A leaning hoist post is tied to its base by a brace on each side; this is the one on the near side. It bolts to the post's side face, which is upright and runs fore and aft, with an M16 bolt. From that bolt's centre on the face, the lower M16 bolt's centre is 65 mm to the rear, 133 mm outboard and 1,044 mm down. It lies on the inner face of a base tube; that face is upright too, but turned 11°, so that it runs outward toward the front. The post's pull on the brace is up to 20.5 kN. 4,000 a year are wanted.

The load is a pull, so a flat strip does the job and can lie directly on both tubes. At 36 x 8 mm, less a 16.5 mm hole, 156 mm² remain: 20.5 kN gives 131 MPa in S355.

The two faces are neither in line nor parallel. The strip therefore has two bends, each 50 mm from its hole, which leaves flats for the washers. The creases lie askew across the strip, and that turns the lower flat by the 11° without twisting the metal between. The inside bend radius is 24 mm, three times the thickness. Each end runs 30 mm past its hole's centre.

It is laser cut flat with its holes, then bent on the brake. The pull tends to straighten the bends and so bends the flats beside the bolts; the proof test has to check that.

The part in FreeCAD (millimetres):

```python
"""Near brace.

The origin is the upper hole's centre at the strip's mid-thickness, 4 mm outboard of the post's face.
x runs to the rear, y to the far side and z up.
"""

import FreeCAD as App
import Part
from FreeCAD import Vector

TUBE = 70
PIN_HOLE = 16.5
PLATE_T = 10
BASE_Z, SPLAY, STUB_Y = 150, 11, 192
BRACE_AT = 54
SEAT_DROP = 5
POST_X = -410
POST_LEAN = 14
BRACE_TOP_AT, BRACE_W, BRACE_T, BRACE_END, BRACE_FLAT, BRACE_R = 1035, 36, 8, 30, 50, 24
X, Y, Z = Vector(1, 0, 0), Vector(0, 1, 0), Vector(0, 0, 1)


def placed(x, y, z, axis=Z, angle=0):
    return App.Placement(Vector(x, y, z), App.Rotation(axis, angle))


HOIST = placed(0, 0, 0, Z, 90)  # on the floor under the rear tube: its x runs to the rear, its y to the far side


def upright(place):
    """At that place, square to the hoist."""
    return App.Placement(place.Base, HOIST.Rotation)


def leg_frame(side):
    """On a base tube's axis at the rear tube's face: x runs forward, y inward on the far side and outward on the near side."""
    return HOIST * placed(-TUBE / 2, side * STUB_Y, BASE_Z, Z, 180 - side * SPLAY)


def outside(side, station, width):
    """Half the width outboard of a base tube's axis, or inboard if the width is negative, with z pointing outward."""
    return leg_frame(side) * placed(station, -side * width / 2, 0, X, 90 * side)


CROSS_Z = BASE_Z - SEAT_DROP
FOOT = HOIST * placed(POST_X, 0, CROSS_Z + TUBE / 2)
POST = FOOT * placed(0, 0, PLATE_T, Y, POST_LEAN)


def brace_top(side):
    return upright(POST * placed(0, side * (TUBE + BRACE_T) / 2, BRACE_TOP_AT))


def brace_layout(side):
    """From the upper hole: the lower hole, the normals of the three flats, and the middle, half width and half
    thickness at each end and crease. The creases lie askew, which turns the foot to the splay of the base tube."""
    foot = brace_top(side).inverse() * outside(side, BRACE_AT, -TUBE - BRACE_T)
    low, top_normal, low_normal = foot.Base, Vector(0, side, 0), foot.Rotation.multVec(Z)
    top_way, low_way = [(low - n * low.dot(n)).normalize() for n in (top_normal, low_normal)]
    creases = top_way * BRACE_FLAT, low - low_way * BRACE_FLAT
    way = (creases[1] - creases[0]).normalize()
    normal = way.cross(top_normal + low_normal).cross(way).normalize()
    across = normal.cross(way)
    bends = [
        (p, n.cross(normal) * (1 / n.cross(normal).dot(across)), (n + normal) * (1 / (1 + n.dot(normal))))
        for p, n in zip(creases, (top_normal, low_normal))
    ]
    stations = [
        (top_way * -BRACE_END, top_normal.cross(top_way), top_normal),
        *bends,
        (low + low_way * BRACE_END, low_normal.cross(low_way), low_normal),
    ]
    return low, (top_normal, normal, low_normal), [(p, w * (BRACE_W / 2), t * (BRACE_T / 2)) for p, w, t in stations]


side = -1

low, normals, stations = brace_layout(side)
sections = [
    Part.makePolygon([p - w - t, p + w - t, p + w + t, p - w + t], True)
    for p, w, t in stations
]
brace = Part.makeLoft(sections, True, True)

for (p, _, t), inner in zip(stations[1:3], (1, -1)):
    for face, radius in ((inner, BRACE_R), (-inner, BRACE_R + BRACE_T)):
        middle = p + t * face
        crease = min(brace.Edges, key=lambda edge: (edge.CenterOfMass - middle).Length)
        brace = brace.makeFillet(radius, [crease])

for origin, normal in ((Vector(0, 0, 0), normals[0]), (low, normals[2])):
    pin = Part.makeCylinder(PIN_HOLE / 2, 2 * BRACE_T, origin - normal * BRACE_T, normal)
    brace = brace.cut(pin)

result = brace
Part.show(result)
```
